This body turns with a robot's first axis, roofs its oil-filled steel gears and carries two shoulder gearboxes, which can tilt it with 8 kN m in a crash. From the turning axis (x forward) and the lower joint face (z up), it takes wheels 324, 270 and 202 mm across at x 0, −189 and −345.25, reaching z 46, 72 and 92; bearing cups of 52 and 47 mm at the last two places, backed by shims at z 120.75 and 119.75; a motor at x −461.25, z 175, with a 130 mm spigot and four M10 on 180 mm; a 70 mm cable tube hung from z 160; and gear cases at y ±128, each with five M20 at x −20 to 148, z 172, and 10 mm dowels at x 1 and 127, z 150. A cover follows its outline below, a 90 × 130 mm circuit board and a battery need a bay on top, and 200 are made a year.

Gear centres decide the material. Cast iron grows like the steel gears, so their play hardly changes with heat. A sand casting with cores gives the oil room and the carrier above it in one piece, with 1.5° of draft and 3 mm left on machined faces.

The oil room clears the wheels by about 3 mm at the closest, beside the 270 mm wheel and over the 202 mm wheel. Its walls stay as cast, and a sand core can lie about 2 mm out. That sets the room's radius round the 202 mm wheel: 105 mm would leave only 1.5 mm beside the wheel's top, where the draft narrows the room, and the wheel could rub. With 108 mm it has 4.5 mm there. Round the axis a rim at least 27 mm wide remains for the cover's M10 screws. The roof is 22 mm thick over the rim of the large wheel and 20 mm under the cable tray.

Each gear case bolts to a side wall about 32 mm thick, which gives the M20 screws 1.6 diameters of thread. Between these walls lies a tray for cables, with drains, and behind it the bay for board and battery. The tail ends 120 mm behind the motor's axis.

The part in CadQuery (millimetres):

```python
"""Base."""

import math
import cadquery as cq

STOCK = 3  # on cast faces that are machined
DRAFT = 1.5
EDGE = 0.5  # lead-in chamfers
SHIM = 0.5  # chosen at assembly to preload a pair of taper roller bearings
TIGHT = -0.02  # in a housing or shaft: small bearing seat N7, keyseat P9
MARK, DIMPLE = (4, 0.8), (16, 6)  # a calibration mark; the hollow for the head of a screw that holds a casting on the mill
PITCH = {3: 0.5, 4: 0.7, 5: 0.8, 6: 1, 8: 1.25, 10: 1.5, 12: 1.75, 16: 2, 20: 2.5}
CLEAR = {3: 3.4, 4: 4.5, 5: 5.5, 6: 6.6, 8: 9, 10: 11, 12: 13.5, 16: 17.5, 20: 22}
TAPERS = {"30204": (20, 47, 15.25, 12, 14, 0.35, 6.3, 14), "30205": (25, 52, 16.25, 13, 15, 0.37, 6.3, 16), "32004": (20, 42, 15, 12, 15, 0.37, 5.2, 15),
          "32008": (40, 68, 19, 14.5, 19, 0.37, 6.6, 22), "32918": (90, 125, 23, 18, 23, 0.34, 8.2, 32), "32924": (120, 165, 29, 23, 29, 0.35, 10.5, 32)}
TURN_STAGES = (2, 17, 99, 0.08), (2.5, 19, 106, 0.05), (3, 20, 106, 0.03)  # 172 : 1


def centres(stage):
    return stage[0] * (stage[1] + stage[2]) / 2


def polar(radius, angle, centre=(0, 0)):
    return centre[0] + radius * math.cos(math.radians(angle)), centre[1] + radius * math.sin(math.radians(angle))


def ring(pcd, count, start=0, centre=(0, 0)):
    return [polar(pcd / 2, start + 360 * k / count, centre) for k in range(count)]


def paired(points):
    return [(x, way * y) for x, y in points for way in ((1, -1) if y else (1,))]


def grown(circles, by):
    return [(x, y, r + by) for x, y, r in circles]


def oblong(x0, x1, y0, y1, r):
    return [(x0 + r, y0 + r, r), (x1 - r, y0 + r, r), (x1 - r, y1 - r, r), (x0 + r, y1 - r, r)]


CENTRE = [(0, 0)]
GROMMETS = {"Base": (25, 19, 17), "Case": (36, 28, 26), "Cap": (20, 14, 7), "Sleeve": (16, 10, 11)}  # hole, bore, wall
BASE_DROP, BASE_HEIGHT, BASE_FRONT, BASE_FRONT_HALF, BASE_CORNER = 606, 110, 282, 139, 15
TURN_SLOW = (-centres(TURN_STAGES[2]), 0)
TURN_FAST = (TURN_SLOW[0] - centres(TURN_STAGES[1]), 0)
TURN_MOTOR = (TURN_FAST[0] - centres(TURN_STAGES[0]), 0)
BASE_WAIST, BASE_TAIL = (0, 0, 199), (*TURN_MOTOR, 120)
BASE_OUTLINE = [BASE_WAIST, BASE_TAIL, BASE_WAIST, *oblong(0, BASE_FRONT, -BASE_FRONT_HALF, BASE_FRONT_HALF, BASE_CORNER)[1:3]]
BASE_SUMP, BASE_LAND, BASE_SKIRT = [(0, 0, 167), (*TURN_SLOW, 140), (*TURN_MOTOR, 88), (*TURN_SLOW, 140)], 30, 20
BASE_CEILINGS = (88, 95, 125, 140, 157)  # over the sump and the first wheel, and under the spine, the tray and the motor
SPINE_TOP, SPINE_HALF, PEDESTAL_TOP, PEDESTAL_RADIUS, PEDESTAL_HOLES = 143, 74, 175, 101, (215, 255, 297)
BASE_COVER_SCREWS = paired([polar(183, a) for a in (15, 45, 75, 105)] + [(-145, 162), (-250, 145), (-360, 124)] + [polar(104, a, TURN_MOTOR) for a in (100, 155)])
BASE_COVER_DOWELS = [(183, 0), polar(104, 180, TURN_MOTOR)]
TURN_LEVELS = (0, 12, 46, 48, 72, 74, 92, 104)  # lower bearings, large wheel, middle wheel, first wheel, upper bearings
CABLE_TUBE = (70, 62)
TUBE_COLLAR = (78, 3)
MOTOR_SPIGOT = 130
TURN_MOTOR_PCD = 180
BASE_VENT = (-272, 0)  # oil stands up to the rollers of the upper bearings
GAP = 128  # middle to each gear case
CARRIER_PAD, CARRIER_FLOOR, CARRIER_TOP, NOSE_TOP, LUG_TOP, RIB_TOP = (-172, -474), -446, -412, -394, -356, -345  # the pad: its rear and lower edges
CARRIER_REAR, CARRIER_FRONT, CARRIER_NOSE = -227, 262, 273
NOSE_LUG, REAR_RIB, RIB_SCREWS, RIB_HOLE = (250, 269, 14, 62), (-298, 44, 80), [(-279, -362), (-279, -435)], (-283, -466)  # a rib's end, inside and outside
TURN_CABLE_HOLE = (-100, -392)
TRANSPORT_SCREW = (-146, -452)
CASE_BOLTS = [(x, -434) for x in (-20, 22, 64, 106, 148)]  # class 10.9 at 570 N m, on a bare and dry joint face
CASE_BOLT = (20, 60)
CASE_DOWELS = [(1, -456), (127, -456)]
CARRIER_DRAINS = paired([(214, 74)])
CARRIER_CLIP = (112, -30)
BOARD_BAY, BAY_DRAIN = (-197, -96, -96, 96), (-120, CARRIER_FLOOR + 3)
BOARD_AT = (-147, -24)
BOARD_HOLES = [*paired([(-40, 60), (40, 60)]), (-27, 0)]
BATTERY_AT, BATTERY_SCREWS = (BOARD_AT[0], 68), [(-38, 0), (38, 0)]
BAY_SCREWS, BAY_ENTRY, ENTRY_DEPTH = paired([(-190, 112), (-105, 112)]), (BOARD_BAY[1], -84, -80, 30), 16  # the cables leave sideways, through a rubber block


def spots(side, points=CENTRE):
    """A plane at each point, its z looking out of the side."""
    if isinstance(side, cq.Plane):
        return [cq.Plane(side.toWorldCoords(p), side.xDir, side.zDir) for p in points]
    (sign, axis), level = side
    k = "XYZ".index(axis)
    out = tuple(float(sign + "1") if i == k else 0.0 for i in range(3))
    return [cq.Plane((*p[:k], level, *p[k:]), (0, 1, 0) if k == 0 else (1, 0, 0), out) for p in points]


def belt(circles, level=0):
    """The outline of a belt that runs anticlockwise round circles (x, y, r)."""
    path = cq.Workplane("XY", origin=(0, 0, level))
    if len(circles) == 1:
        x, y, r = circles[0]
        return path.moveTo(x, y).circle(r)
    pairs = list(zip(circles, [*circles[1:], circles[0]]))
    turns = [math.degrees(math.atan2(b[1] - a[1], b[0] - a[0]) - math.acos((a[2] - b[2]) / math.dist(a[:2], b[:2]))) for a, b in pairs]
    path = path.moveTo(*polar(circles[0][2], turns[-1], circles[0]))
    for k, turn in enumerate(turns):
        a, b = pairs[k]
        wrap = (turn - turns[k - 1]) % 360
        path = path.threePointArc(polar(a[2], turn - wrap / 2, a), polar(a[2], turn, a)).lineTo(*polar(b[2], turn, b))
    return path.close()


def drafted(circles, start, end, edge=0, draft=DRAFT):
    """A body that narrows from the outline at start to end, where its edge is rounded."""
    inset = abs(end - start) * math.tan(math.radians(draft))
    loft = cq.Solid.makeLoft([belt(circles, start).val(), belt(grown(circles, -inset), end).val()], True)
    body = cq.Workplane(obj=loft)
    return body.faces(">Z" if end > start else "<Z").edges().fillet(edge) if edge else body


def spun(points):
    """Points (radius, z) revolved about z."""
    points = [p for k, p in enumerate(points) if math.dist(p, points[k - 1]) > 0.0001]
    return cq.Workplane("XZ").polyline(points).close().revolve(360, (0, 0), (0, 1))


def drum(diameter, start, end, plane="XY"):
    return cq.Workplane(plane).workplane(offset=start).circle(diameter / 2).extrude(end - start)


def faced(side, span=(-1200, 1200), across=(-1200, 1200), above=40):
    """What stands above an upper or lower side, within span and across."""
    name, level = side
    return (cq.Workplane("XY", origin=(sum(span) / 2, sum(across) / 2, level))
            .rect(span[1] - span[0], across[1] - across[0])
            .extrude(above if name == "+Z" else -above))


def hollowed(side, points, line, above=0):
    tool = spun([(0, above), (line[0][0], above), *line]).val()
    return cq.Workplane("XY").newObject([tool.moved(cq.Location(plane)) for plane in spots(side, points)])


def drill_end(d, depth):
    return [(d / 2, -depth), (0, -depth - d / 2 / math.tan(math.radians(70)))]


def bored(side, points, d, depth, lead=EDGE):
    """A flat-bottomed bore. With a lead-in it is a seat; without, it only gives room."""
    return hollowed(side, points, [(d / 2 + lead, 0), (d / 2, -lead), (d / 2, -depth), (0, -depth)])


def pocketed(level, circles, depth):
    return belt(circles, level).extrude(-depth)


def drilled(side, points, d, depth):
    return hollowed(side, points, [(d / 2, 0), *drill_end(d, depth)])


def marked(side, point):
    """An axis is at its zero when the two marks across its joint line up. The turn counters are set there"""
    d, depth = MARK
    return hollowed(side, [point], [(d / 2, 0), (d / 2, -depth), (0, -depth - 0.3 * d)], 2)


def reamed(side, points, d, depth):
    return hollowed(side, points, [(d / 2, 0), (d / 2, -depth), (d / 2 - 0.1, -depth), *drill_end(d - 0.2, depth + 1)])


def tap_drill(size, pitch):
    return round(size - pitch + 0.01, 1)


def tapped(side, points, size, depth, pitch=None):
    pitch = pitch or PITCH[size]
    core = tap_drill(size, pitch)
    return hollowed(side, points, [(size / 2, 0), (size / 2, -depth), (core / 2, -depth), *drill_end(core, depth + 2 * pitch)])


def in_base(points):
    """Points on a side, with their heights turned from the shoulder axis, from which the carrier's levels are counted, to the joint face, BASE_DROP below it."""
    return [(u, z + BASE_DROP) for u, z in points]


def base_rooms():
    """The oil room, which follows the outside up under the tray, the spine and the motor, and a dry pocket in front"""
    under, (sump, wheel, spine, tray, motor) = -STOCK - 1, BASE_CEILINGS
    oil = (drafted(BASE_SUMP, under, sump, 5)
           .add(drafted([(*TURN_FAST, 108)], under, wheel, 1))
           .add(drafted([(*TURN_MOTOR, 78)], under, motor, 5))
           .add(drafted([(*TURN_SLOW, 56), (*TURN_MOTOR, 56)], under, spine, 5))
           .add(drafted([(-180, 81, 30), (-180, -81, 30), (48, 0, 111)], under, tray, 5))
           .combine())
    for shaft, r in ((TURN_SLOW, 38), (TURN_FAST, 35)):  # bosses
        oil = oil.cut(drafted([(*shaft, r)], TURN_LEVELS[7] + 3, motor + 1, draft=-DRAFT))
    front = [(x - BASE_SKIRT + 3, math.copysign(abs(y) - 13, y), 12) for x, y, _ in BASE_OUTLINE[3:]]
    dry = (drafted([(110, 145, 12), (110, -145, 12), *front], under, sump, 5)
           .union(drafted(oblong(130, CARRIER_FRONT - 18, -109, 109, 12), under, tray, 5))
           .cut(drafted([(0, 0, BASE_SUMP[0][2] + BASE_LAND - 3)], under - 1, tray + 1, draft=-1)))
    return oil, dry


def on_board(points, centre=BOARD_AT):
    return [(centre[0] + x, centre[1] + y) for x, y in points]


roof, half, floor, top = BASE_HEIGHT - 1, GAP + STOCK + 2, CARRIER_FLOOR + BASE_DROP, CARRIER_TOP + BASE_DROP
rib_sides = ("-Y", 2 - REAR_RIB[2]), ("+Y", REAR_RIB[2] - 2)

body = (
    drafted(BASE_OUTLINE, -STOCK, BASE_HEIGHT, 5)
    .union(drafted([(*TURN_MOTOR, PEDESTAL_RADIUS + 2)], roof, PEDESTAL_TOP + STOCK))
    .union(drafted(oblong(TURN_MOTOR[0], CARRIER_REAR + 16, -SPINE_HALF, SPINE_HALF, 8), roof, SPINE_TOP, 5))
    .union(drafted(oblong(CARRIER_REAR, CARRIER_FRONT, -half, half, 12), roof, top + STOCK))  # carrier of the gear cases
    .union(drafted(oblong(CARRIER_FRONT - 22, CARRIER_NOSE, -95, 95, 10), roof, NOSE_TOP + BASE_DROP, 5))
    .union(drafted(oblong(*NOSE_LUG, 7), top, LUG_TOP + BASE_DROP, 2, draft=4))
    .union(drafted(oblong(CARRIER_REAR - 2, CARRIER_REAR + 20, -GAP, GAP, 8), roof, RIB_TOP + BASE_DROP + STOCK))  # rear wall
)
for way in (-1, 1):
    body = body.union(drafted(oblong(REAR_RIB[0], CARRIER_REAR + 16, *sorted(way * y for y in REAR_RIB[1:]), 8), roof, RIB_TOP + BASE_DROP - 4, 3))
body = (
    body
    .cut(drafted(oblong(BAY_ENTRY[1], CARRIER_FRONT - 24, -96, 96, 14), top + 5, floor, 5))  # tray
    .cut(drafted(oblong(*BOARD_BAY, 8), top + 5, floor, 3))
)
for room in base_rooms():
    body = body.cut(room)
body = (
    body
    .cut(drum(116, roof, PEDESTAL_TOP + STOCK + 1, cq.Plane((*TURN_MOTOR, 0), (1, 0, 0), (0, 0, 1))))
    .cut(drum(CABLE_TUBE[1], roof, floor + 1))
)
for side in rib_sides:
    for plane in spots(side, in_base(RIB_SCREWS)):
        body = body.cut(drum(DIMPLE[0], -DIMPLE[1], STOCK + 1, plane))

body = body.cut(faced(("-Z", 0)))
for shaft, size in ((TURN_SLOW, "30205"), (TURN_FAST, "30204")):
    body = body.cut(bored(("-Z", TURN_LEVELS[7] + 3), [shaft], TAPERS[size][1] + TIGHT, TAPERS[size][2] + SHIM - 3))
body = (
    body
    .cut(tapped(("-Z", 0), BASE_COVER_SCREWS, 10, 24))
    .cut(reamed(("-Z", 0), BASE_COVER_DOWELS, 10, 16))
    .cut(faced(("+Z", RIB_TOP + BASE_DROP)))
    .cut(faced(("+Z", top), (CARRIER_REAR + 21, CARRIER_FRONT - 23), above=80))
    .cut(bored(("+Z", PEDESTAL_TOP + STOCK), [TURN_MOTOR], 2 * PEDESTAL_RADIUS + 6, STOCK, lead=0))
    .cut(bored(("+Z", PEDESTAL_TOP), [TURN_MOTOR], MOTOR_SPIGOT, 5))
    .cut(tapped(("+Z", PEDESTAL_TOP), ring(TURN_MOTOR_PCD, 4, 45, TURN_MOTOR), 10, 23))
    .cut(bored(("+Z", SPINE_TOP), [BASE_VENT], 26, 1, lead=0))  # oil filler
    .cut(tapped(("+Z", SPINE_TOP - 1), [BASE_VENT], 16, SPINE_TOP - BASE_CEILINGS[2] + 2, pitch=1.5))
    .cut(bored(("+Z", floor), CENTRE, TUBE_COLLAR[0] + 1, TUBE_COLLAR[1], lead=0))
    .cut(bored(("+Z", floor - TUBE_COLLAR[1]), CENTRE, CABLE_TUBE[0], floor - BASE_CEILINGS[3]))
    .cut(tapped(("+Z", top), BAY_SCREWS, 5, 12))
    .cut(pocketed(top, oblong(BAY_ENTRY[0] - 11, BAY_ENTRY[1] + 11, *BAY_ENTRY[2:], 9), ENTRY_DEPTH))
    .cut(tapped(("+Z", floor), on_board(BOARD_HOLES) + on_board(BATTERY_SCREWS, BATTERY_AT), 4, 9))
    .cut(tapped(("+Z", floor), [CARRIER_CLIP], 6, 12))
    .cut(drilled(("+Z", floor), CARRIER_DRAINS, CLEAR[6], floor - BASE_CEILINGS[3] + 1))
)
for way, (name, rib) in zip((-1, 1), rib_sides):
    side = name, way * GAP
    pad = oblong(CARRIER_PAD[0], CARRIER_FRONT + 14, *sorted((way * GAP, way * (GAP + 24))), 11)
    body = (
        body
        .cut(pocketed(top + STOCK, pad, CARRIER_TOP + STOCK - CARRIER_PAD[1]))
        .cut(tapped(side, in_base(CASE_BOLTS), CASE_BOLT[0], 38))
        .cut(reamed(side, in_base(CASE_DOWELS), 10, 15))
        .cut(tapped(side, in_base([TRANSPORT_SCREW]), 12, 19))
        .cut(tapped((name, rib - way * DIMPLE[1]), in_base(RIB_SCREWS), 8, 30))
        .cut(tapped((name, rib + way * 1.2), in_base([RIB_HOLE]), 10, 12))
    )
body = (
    body
    .cut(drilled(("+Y", GAP), in_base([BAY_DRAIN]), 5, GAP - BOARD_BAY[3] + 6))
    .cut(drilled(("-X", CARRIER_REAR), in_base([TURN_CABLE_HOLE]), GROMMETS["Base"][0], 20))
)
for angle in PEDESTAL_HOLES:  # for a user's cable clips
    plane = cq.Plane((*polar(PEDESTAL_RADIUS + 1.2, angle, TURN_MOTOR), SPINE_TOP), (0, 0, 1), (*polar(1, angle), 0))
    body = body.cut(tapped(plane, CENTRE, 10, 14))
body = body.cut(marked(("+X", BASE_FRONT - 0.3), (0, 8)))

result = body
```
